This cap closes the front of a stepper motor, carries its front bearing and bolts it to a machine. Datum: the joint face on the stator stack, on the axis; depths run outward.

- Machine: 60 mm square face at 11 mm; four M4 on a 50 mm square, heads behind the face; pilot 36 h8, at most 2 mm high.
- Stator: bore 35 JS6; outline 59.5 mm across flats 37.3 mm wide, with corners cut back to 29.7 mm from the axis.
- Four M3 screws at (±25.8, ±14.6), reaching 5 mm deep, 1.2 kN each.
- Bearing 26 × 8 mm, outer face at 8.7 mm; 90 N across, 63 N along.
- Shaft, at most 10 mm across, passes through.
- Ten-sided coil insulator, 37 to 52 mm across flats, two of which face ±x, 7.5 mm deep; wire at 162 V reaches 6.6 mm and needs 1.6 mm of air.
- The rotor starts 2.3 mm inside the stack, and has 0.07 mm of air all round in the bore.
- 20,000 a year.

The cap has to put the bearing true to the stator's bore, so the 34.98 mm spigot and the 26.01 mm bearing seat are turned in one chucking. The spigot is 1.5 mm high and stops 0.8 mm short of the rotor.

The rest is an A380 die-casting, with 1° of draft outside and 2.5° inside. The ring-shaped pocket is 8.5 mm deep: it leaves 1.9 mm of air over the wire and a 2.5 mm floor. The flange is 7 mm thick, and behind it the corners are recessed for the M4 heads.

The M3 holes are tapped 6.5 mm deep and drilled 8 mm, so the screws' 5 mm never bottoms and the mounting face stays closed. An 11 mm centre hole gives the shaft at least 0.5 mm all round. Face and pilot are turned too, since the machine locates on them.

CAD program (build123d, mm):

```python
"""Front cap. The joint face on the stack is z = 0; the spigot points to +z, and depths run to -z.

STACK_FRONT, ROTOR_REAR and FRONT_BEARING are places along the axis from the mounting face, positive outward.
"""

import math
from build123d import *

FRAME = 60
FRONT_L = 11
STACK_FRONT = -FRONT_L
EAR, DIAGONAL = 18.9, 23.4  # half width of a side flat; where its shelf meets the diagonal face
EAR_R, SHELF_R = 1.8, 1.5
FLANGE_T, FLANGE_R, FLANGE_ROOT_R, FLANGE_EDGE_R, FLANGE_CHAMFER = 7, 4, 0.8, 0.8, 0.5
MOUNT_PITCH, MOUNT_D = 50, 4.5  # 60 mm frame: four M4 on a 50 mm square
PILOT_D, PILOT_H = 35.98, 1.5  # 60 mm frame: 36 h8 pilot
PILOT_RECESS_D, PILOT_RECESS_H = 28, 0.8
TIE_X = 25.8
TIE_Y = 14.6
TIE_D = 3
TIE_DRILL_D = 2.5
TIE_TAPPED = 6.5
TIE_DRILLED = 8
TIE_LEAD_IN = 0.2
OUTER_DRAFT, INNER_DRAFT, CAST_STOCK, CAST_R = 1, 2.5, 0.5, 1.5
POCKET, POCKET_R = 26.5, 3  # from the axis to the sides of the room for the coil ends
FRONT_POCKET_H = 8.5
HUB_D, SPIGOT_D, SPIGOT_H, SPIGOT_RELIEF = 36, 34.98, 1.5, 0.25  # the spigot centres the cap in the stator's bore
SEAT_D, CORED_SEAT_D, SEAT_RELIEF_D, SEAT_RELIEF_H = 26.01, 24.4, 20, 0.7  # 26 H7 for a 6000 bearing
CENTRE_HOLE_D, CORE_UNDER = 11, 1.2
LEAD_IN = 0.4
SHEET_T = 0.5
STACK_INSET = 0.25  # the stack's flats lie this far inside the 60 mm frame
POLES = 10
POLE_PITCH = 360 / POLES
CORE_SHEETS = 25
CORE_L = CORE_SHEETS * SHEET_T
MAGNET_T = 2
SET_GAP = 2
SET_L = 2 * CORE_L + MAGNET_T
ROTOR_L = 2 * SET_L + SET_GAP
ROTOR_END_GAP = 0.8  # from the rotor to the spigot
ROTOR_REAR = STACK_FRONT - SPIGOT_H - ROTOR_END_GAP - ROTOR_L
SHOULDER_GAP = 3  # from the cores to the shaft's shoulders, on which the bearings stop
BEARING_W = 8
FRONT_BEARING = ROTOR_REAR + ROTOR_L + SHOULDER_GAP
FRONT_SEAT_H = FRONT_BEARING + BEARING_W - STACK_FRONT
UP = (Align.CENTER, Align.CENTER, Align.MIN)
DOWN = (Align.CENTER, Align.CENTER, Align.MAX)


def tan(angle):
    return math.tan(math.radians(angle))


def turned(x, y, angle):
    c, s = math.cos(math.radians(angle)), math.sin(math.radians(angle))
    return x * c - y * s, x * s + y * c


def corners(x, y):
    return [(x, y), (-x, y), (-x, -y), (x, -y)]


TIE_HOLES, MOUNT_HOLES = corners(TIE_X, TIE_Y), corners(MOUNT_PITCH / 2, MOUNT_PITCH / 2)


def body_corners(inset):
    """Corners of the body's cross section, each with its radius: four flats, and a recess behind each mounting hole."""
    half, ear, diagonal = FRAME / 2 - inset, EAR - inset, DIAGONAL - inset * (math.sqrt(2) - 1)
    quarter = [(half, ear, EAR_R - inset), (diagonal, ear, SHELF_R), (ear, diagonal, SHELF_R), (ear, half, EAR_R - inset)]
    return [(*turned(x, y, 90 * k), r) for k in range(4) for x, y, r in quarter]


def rounded_outline(points, z=0):
    """A face through (x, y, corner radius)."""
    with BuildSketch(Plane.XY.offset(z), mode=Mode.PRIVATE) as outline:
        Polygon(*[p[:2] for p in points], align=None)
        for radius in {p[2] for p in points} - {0}:
            fillet([v for v in outline.vertices() if any(r == radius and math.dist((v.X, v.Y), (x, y)) < 1e-4 for x, y, r in points)], radius)
    return outline.sketch


def drafted(section, amount, angle):
    """A level section drawn up or down by amount; its sides lean in by the angle."""
    level = section.faces()[0].center().Z
    with BuildPart(mode=Mode.PRIVATE) as prism:
        extrude(section, amount=amount, dir=(0, 0, 1))
        draft(prism.faces() - prism.faces().filter_by(Plane.XY), Plane((0, 0, level), z_dir=(0, 0, amount)), angle)
    return prism.part


def decagon(apothem, radius, z):
    """Ten sides, each square to a pole."""
    return rounded_outline([(*turned(apothem, apothem * tan(POLE_PITCH / 2), k * POLE_PITCH), radius) for k in range(POLES)], z)


def cap_room(depth, seat_h, pad=None):
    """What the die's core leaves hollow in a cap: the ring for the coil ends, and the cored bearing seat."""
    top = SPIGOT_H + CAST_STOCK
    with BuildPart(mode=Mode.PRIVATE) as room:
        add(drafted(decagon(POCKET + CAST_STOCK * tan(INNER_DRAFT), POCKET_R, CAST_STOCK), -depth - CAST_STOCK, INNER_DRAFT))
        with Locations((0, 0, top)):
            Cone(HUB_D / 2 + (top + depth) * tan(INNER_DRAFT), HUB_D / 2, top + depth, align=DOWN, mode=Mode.SUBTRACT)
        if pad:
            add(pad, mode=Mode.SUBTRACT)
        fillet([e for e in room.edges() if e.bounding_box().max.Z < -1], CAST_R)
        floor = CAST_STOCK - seat_h
        with BuildSketch(Plane.XZ) as seat:
            Polygon((0, -seat_h - SEAT_RELIEF_H), (SEAT_RELIEF_D / 2 - 1, -seat_h - SEAT_RELIEF_H), (SEAT_RELIEF_D / 2 + 0.7, floor), (CORED_SEAT_D / 2, floor),
                    (CORED_SEAT_D / 2 + (top - floor) * tan(INNER_DRAFT), top), (0, top), align=None)
            fillet([v for v in seat.vertices() if abs(v.X - CORED_SEAT_D / 2) < 1e-6], 0.8)
        revolve(axis=Axis.Z)
    return room.part


def cap_hub():
    with BuildPart(mode=Mode.PRIVATE) as hub:
        height = SPIGOT_H + CAST_STOCK
        Cone(HUB_D / 2 + height * tan(INNER_DRAFT), HUB_D / 2, height, align=UP)
    return hub.part


def cap_turning(seat_h):
    """What the lathe takes off a cap's inner side in one chucking: joint face, spigot and bearing seat."""
    spigot, seat, clear = SPIGOT_D / 2, SEAT_D / 2, HUB_D / 2 + 2
    with BuildPart(mode=Mode.PRIVATE) as chips:
        with BuildSketch(Plane.XZ) as profile:
            Polygon((0, -seat_h), (seat, -seat_h), (seat, SPIGOT_H - LEAD_IN), (seat + LEAD_IN, SPIGOT_H), (spigot - LEAD_IN, SPIGOT_H), (spigot, SPIGOT_H - LEAD_IN),
                    (spigot, -SPIGOT_RELIEF), (clear, -SPIGOT_RELIEF), (clear, 0), (FRAME, 0), (FRAME, 2 * SPIGOT_H), (0, 2 * SPIGOT_H), align=None)
            fillet([v for v in profile.vertices() if math.dist((v.X, v.Y), (spigot, -SPIGOT_RELIEF)) < 1e-6], 0.2)
        revolve(axis=Axis.Z)
    return chips.part


def cored_hole(d, bottom, top):
    """The pin that cores a hole which is drilled to d afterwards; it is drawn out upward."""
    narrow = (d - CORE_UNDER) / 2
    return Solid.make_cone(narrow, narrow + (top - bottom) * tan(INNER_DRAFT), top - bottom, Plane.XY.offset(bottom))


def corner_recess():
    """Room behind one corner of the flange, for a mounting screw and its key."""
    _, inner, outer, _ = body_corners(STACK_INSET)[:4]
    with BuildPart(mode=Mode.PRIVATE) as recess:
        section = rounded_outline([(FRAME, inner[1], 0), (FRAME, FRAME, 0), (outer[0], FRAME, 0), outer, inner], CAST_STOCK)
        add(drafted(section, FLANGE_T - FRONT_L - CAST_STOCK, INNER_DRAFT))
        fillet(recess.faces().sort_by(Axis.Z)[0].edges(), FLANGE_ROOT_R)
    return recess.part


def front_cap_casting():
    face = -FRONT_L - CAST_STOCK
    grown = CAST_STOCK * tan(OUTER_DRAFT)
    with BuildPart(mode=Mode.PRIVATE) as casting:
        with BuildSketch(Plane.XY.offset(face)):
            RectangleRounded(FRAME + 2 * grown, FRAME + 2 * grown, FLANGE_R)
        extrude(amount=FRONT_L + 2 * CAST_STOCK, taper=OUTER_DRAFT)
        with PolarLocations(0, 4):
            add(corner_recess(), mode=Mode.SUBTRACT)
        rims = [e for e in casting.edges().filter_by_position(Axis.Z, FLANGE_T - FRONT_L - 0.01, FLANGE_T - FRONT_L + 0.01) if e.geom_type == GeomType.CIRCLE and e.radius > FLANGE_R - 1]
        fillet(rims, FLANGE_EDGE_R)
        with BuildSketch(Plane.XY.offset(face)):
            Circle(PILOT_D / 2 + CAST_STOCK)
        extrude(amount=-PILOT_H, taper=INNER_DRAFT)
        with BuildSketch(Plane.XY.offset(face - PILOT_H)):
            Circle(PILOT_RECESS_D / 2 + CAST_STOCK * tan(30))
        extrude(amount=PILOT_RECESS_H + CAST_STOCK, taper=30, mode=Mode.SUBTRACT)
        add(cap_hub())
        add(cap_room(FRONT_POCKET_H, FRONT_SEAT_H), mode=Mode.SUBTRACT)
        add(cored_hole(CENTRE_HOLE_D, face - PILOT_H, -FRONT_SEAT_H), mode=Mode.SUBTRACT)
        with Locations(*MOUNT_HOLES):
            add(cored_hole(MOUNT_D, face, FLANGE_T - FRONT_L), mode=Mode.SUBTRACT)
    return casting.part


with BuildPart() as cap:
    add(front_cap_casting())
    add(cap_turning(FRONT_SEAT_H), mode=Mode.SUBTRACT)
    pilot, top = PILOT_D / 2, -FRONT_L - PILOT_H
    with BuildSketch(Plane.XZ) as profile:  # mounting face and pilot
        Polygon((0, top), (pilot - LEAD_IN, top), (pilot, top + LEAD_IN), (pilot, -FRONT_L), (FRAME, -FRONT_L), (FRAME, top - 1), (0, top - 1), align=None)
        fillet([v for v in profile.vertices() if math.dist((v.X, v.Y), (pilot, -FRONT_L)) < 1e-6], 0.2)
    revolve(axis=Axis.Z, mode=Mode.SUBTRACT)
    chamfer(cap.faces().filter_by(Plane.XY).sort_by(SortBy.AREA)[-1].outer_wire().edges(), FLANGE_CHAMFER)
    Hole(CENTRE_HOLE_D / 2)
    with Locations(*MOUNT_HOLES):
        Hole(MOUNT_D / 2)
    with Locations(*TIE_HOLES):
        Cone(0, TIE_D / 2 + TIE_LEAD_IN, TIE_D / 2 + TIE_LEAD_IN, align=DOWN, mode=Mode.SUBTRACT)
        Cylinder(TIE_D / 2, TIE_TAPPED, align=DOWN, mode=Mode.SUBTRACT)
        Cylinder(TIE_DRILL_D / 2, TIE_DRILLED, align=DOWN, mode=Mode.SUBTRACT)
    with Locations(*[(x, y, -TIE_DRILLED) for x, y in TIE_HOLES]):
        Cone(0, TIE_DRILL_D / 2, TIE_DRILL_D / 2 / tan(59), align=DOWN, mode=Mode.SUBTRACT)

result = cap.part
```
